Two radio antennas stand at the edge of a drone's deck, and this part carries their SMA bulkhead jacks below it. Measured from the deck's underside and the first jack, both jacks lie 7.5 mm down and 19 mm apart, pointing outward. Their threads are 6.35 mm across and 11 mm long, and behind the panel each has a hexagon 8 mm across flats. The deck has two 3.2 mm holes, 9.5 and 29 mm along from the first jack and 10 mm in from the panel's outer face. The longer antenna weighs 15 g and reaches 170 mm up and out, so a 2.5 g jolt puts about 30 N mm on its jack. Sun and wind act on it. The order is 40 a year.

The jacks need an upright panel and the deck a level face, so the part is an angle: a panel and a flange, both 2.5 mm thick. That is ample for 30 N mm, and leaves most of the 11 mm thread for the nut and the antenna. The panel's holes are 6.5 mm.

The awkward point is the screws, since one falls between the two jacks. Each gets a boss 7 mm wide and 9 mm deep with a 2.3 mm pilot for a tapping screw. The jack's hexagon is 9.2 mm over its corners, so the bosses stand at least 1.3 mm clear and the jacks can be turned in place. They also brace the panel against the flange.

ASA stands sunlight. Printed with the deck face on the bed, the panel and bosses grow straight up without supports.

CAD program (FreeCAD, mm):

```python
"""Antenna bracket, as it sits on the drone, z up.

The origin is the centre of the drone's hub: the deck's underside is at z = 24.5, the first jack at x = 37 and the panel's outer face at y = -93.
"""

import FreeCAD as App
import Part
from FreeCAD import Vector

TAPPING_PILOT = 2.3
CLAMP_H = 13
HUB_T = 1.5
HUB_FACE = CLAMP_H + HUB_T
SPACER_L = 10
BOSS_D = 7
DECK_Z = HUB_FACE + SPACER_L
ANTENNA_XS, ANTENNA_Y, ANTENNA_Z, ANTENNA_SCREWS, ANTENNA_SCREW_Y = (37, 56), -93, 17, (46.5, 66), -83
ANTENNA_WALL = 2.5
SMA_HOLE = 6.5


def block(x, y, z):
    """Makes a box between two values of each coordinate."""
    return Part.makeBox(x[1] - x[0], y[1] - y[0], z[1] - z[0], Vector(x[0], y[0], z[0]))


def rod(d, start, end):
    """Makes a cylinder between two points."""
    way = Vector(*end) - Vector(*start)
    return Part.makeCylinder(d / 2, way.Length, Vector(*start), way)


left, right, back = ANTENNA_XS[0] - 7, ANTENNA_SCREWS[1] + 4, ANTENNA_SCREW_Y + 4
bracket = block((left, right), (ANTENNA_Y, ANTENNA_Y + ANTENNA_WALL), (ANTENNA_Z - 6, DECK_Z))
bracket = bracket.fuse(block((left, right), (ANTENNA_Y, back), (DECK_Z - ANTENNA_WALL, DECK_Z)))
for x in ANTENNA_SCREWS:  # the bosses stand clear of the jacks' hexagons
    bracket = bracket.fuse(block((x - BOSS_D / 2, x + BOSS_D / 2), (ANTENNA_Y, back), (HUB_FACE + 1, DECK_Z)))
    bracket = bracket.cut(rod(TAPPING_PILOT, (x, ANTENNA_SCREW_Y, HUB_FACE), (x, ANTENNA_SCREW_Y, DECK_Z)))
for x in ANTENNA_XS:
    bracket = bracket.cut(rod(SMA_HOLE, (x, ANTENNA_Y, ANTENNA_Z), (x, ANTENNA_Y + ANTENNA_WALL, ANTENNA_Z)))

result = bracket.removeSplitter()
Part.show(result)
```
